A cage's 6 kg bottom deck is lifted from near the floor by hand. A spring at each end of its hinge takes part of the weight; this one is for the left end.

Datum: the hinge axis, with the deck down.

- Room along the axis: 36 mm between a fixed bracket and the deck's side rail. A 32 mm round arbor fills the middle.
- The bracket is 5 mm thick, with a 6.6 mm hole 48 mm straight below the axis to hold one end.
- The rail is a 20 mm square tube, centred on the axis and running forward. The other end pushes up on its underside.
- Torque: at least 3 N m with the deck down, and still some when it has turned up by 93°.
- Five lifts a day, in wet yards.
- 3,000 a year.

A torsion coil round the arbor uses the narrow gap and acts directly on the hinge. It is made of 3.5 mm spring wire, zinc-coated against the wet. With the deck down it has 7.4 coils at a mean diameter of 39 mm. They are 31.6 mm long and clear the arbor by 1.75 mm.

Lowering the deck winds it to 120°. The torque is then 206,000 x 3.5⁴ x 2.09 / (64 x 39 x 7.67) = 3.4 N m, counting the legs as a quarter coil. About 27° remain with the deck upright, so it never goes slack. The stress is 860 MPa with the deck down.

Coiled to this wound shape, the spring would give no torque with the deck down. It is therefore coiled 120° more open, with 7.07 coils at a mean diameter of 40.8 mm, so that its free forward leg stands 27° beyond its place with the deck upright. The program draws this free shape.

One leg runs down to the bracket and turns outward in a 12 mm hook through the hole. The other runs 55 mm forward and turns inward in a 24 mm hook, which spans the rail's full width. Both hooks are bent with the coil in one pass, at a radius of 7 mm, and need no fasteners.

CAD program (CadQuery, mm):

```python
"""Left spring, drawn free, as it is coiled."""

from math import acos, atan2, degrees
import cadquery as cq

deck_tube = 20
spring_wire, spring_r, spring_pitch, spring_turns, spring_bend = 3.5, 20.4, 3.97, 7, 7
spring_wound = 120  # degrees, from free to the deck down
spring_arm = 55
spring_hook = 12
spring_seat = 1.5
anchor_drop = 48


def spring_path(side):
    """From the hook in the bracket, round the coils, to the hook under the base; z is the pivot axis, x is up."""
    fixed = cq.Vector(-anchor_drop, side * spring_seat, 0)
    moving = cq.Vector(-(deck_tube + spring_wire) / 2, -side * spring_arm, 0)
    # Turned back from its place under the lowered rail to where it stands free
    moving = cq.Vertex.makeVertex(*moving.toTuple()).rotate(
        cq.Vector(0, 0, 0), cq.Vector(0, 0, 1), side * spring_wound
    ).Center()
    start = degrees(atan2(fixed.y, fixed.x) - side * acos(spring_r / fixed.Length))
    end = degrees(atan2(moving.y, moving.x) + side * acos(spring_r / moving.Length))
    height = spring_pitch * (spring_turns + side * (start - end) % 360 / 360)
    coil = cq.Wire.makeHelix(spring_pitch, height, spring_r, lefthand=side > 0).rotate(
        cq.Vector(0, 0, 0), cq.Vector(0, 0, 1), start
    )
    coil_edge = coil.Edges()[0]
    fixed_leg = cq.Wire.makePolygon(
        [fixed - cq.Vector(0, 0, spring_hook), fixed, coil_edge.startPoint()]
    ).fillet(spring_bend)
    moving_leg = cq.Wire.makePolygon(
        [
            coil_edge.endPoint(),
            moving + cq.Vector(0, 0, height),
            moving + cq.Vector(0, 0, height + 2 * spring_hook),
        ]
    ).fillet(spring_bend)
    return cq.Wire.assembleEdges([*fixed_leg.Edges(), coil_edge, *moving_leg.Edges()])


side = -1
path = spring_path(side)

result = (
    cq.Workplane("XY", origin=(-anchor_drop, side * spring_seat, -spring_hook))
    .circle(spring_wire / 2)
    .sweep(path, transition="transformed")
)
```
